Two wheels of a chair caster turn on one fixed axle, which passes through a nylon body between them. Places are measured from the axle's middle.

- The body's boss reaches 6.5 mm each way, with an 8 mm bore chamfered 0.4 mm. The axle must stay fast in it without glue.
- Each nylon hub bears from 14 to 21.3 mm, in a bore of 7.97 to 8.10 mm, greased. It is closed at 23.6 mm and can shift 0.3 mm inward.
- Each hub's mouth has four spring fingers with barbs, 7 mm across inside, 7.1 to 7.6 mm out. The axle must spread them as the wheel is pushed on, then hold them against a 150 N pull.
- Each wheel loads the axle with 250 N, 16.75 mm out.
- Floors are mopped damp.
- A million a year, fed to the press by machine.

Low-carbon steel wire, C10C, suits a pin made by the million: cut, headed at both ends, with grooves and knurl rolled in, then zinc plated against damp. Both ends are alike, so it feeds either way round.

The journals are 7.8 mm, for about 0.2 mm of play in the hubs. The middle is 8.08 mm over 12.2 mm, and the knurl rolled there rises to 8.3 mm and bites into the boss.

Each end narrows in a round nose to 6.7 mm, so it enters the 7 mm barbs and spreads them. They drop into a groove 1.8 mm wide at the boss face, whose outer edge gives 0.4 mm of catch a side. The groove is 6.5 mm across and is the weakest section: 250 N × 10.25 mm / 27 mm³ = 95 MPa, about a third of yield.

At 46.4 mm long, the axle stays 0.1 mm short of a hub's closed end, even with the wheel pushed inward.

CAD program (CadQuery, mm):

```python
"""Axle."""

import cadquery as cq

PLAY = 0.2  # of the axle in the hubs' greased bores, on the diameter
BOSS_HALF = 6.5
BOSS_CHAMFER = 0.4
AXLE_BORE = 8
AXLE_D, AXLE_HALF = AXLE_BORE - PLAY, 23.2
NOSE_D, NOSE_L = 6.7, 1.9  # the rounded end that spreads the fingers
KNURL_D, KNURL_HALF = AXLE_BORE + 0.08, BOSS_HALF - BOSS_CHAMFER  # the blank's size: rolling raises the crests to 8.3, and they bite into the boss
AXLE_GROOVE_D, AXLE_GROOVE_W = 6.5, 1.8  # one at each face of the boss
STEM_D = 11  # outer radius of the ring that cuts a groove; it need only clear the axle


def axle_blank():
    """The axle as headed, before grooves and knurl are rolled."""
    r, seat, nose = AXLE_D / 2, KNURL_D / 2, (NOSE_D / 2, AXLE_HALF)
    return (
        cq.Workplane("XZ")
        .moveTo(0, 0)
        .lineTo(seat, 0)
        .lineTo(seat, KNURL_HALF)
        .lineTo(r, BOSS_HALF)
        .lineTo(r, AXLE_HALF - NOSE_L)
        .tangentArcPoint(nose, relative=False)
        .lineTo(0, AXLE_HALF)
        .close()
        .revolve(360, (0, 0, 0), (0, 1, 0))
        .mirror("XY", union=True)
    )


def groove(d, low, width):
    """What a square groove takes from a pin."""
    return cq.Workplane("XY").workplane(offset=low).circle(STEM_D).circle(d / 2).extrude(width)


axle = axle_blank()
for low in (-BOSS_HALF - AXLE_GROOVE_W, BOSS_HALF):
    axle = axle.cut(groove(AXLE_GROOVE_D, low, AXLE_GROOVE_W))

result = axle
```
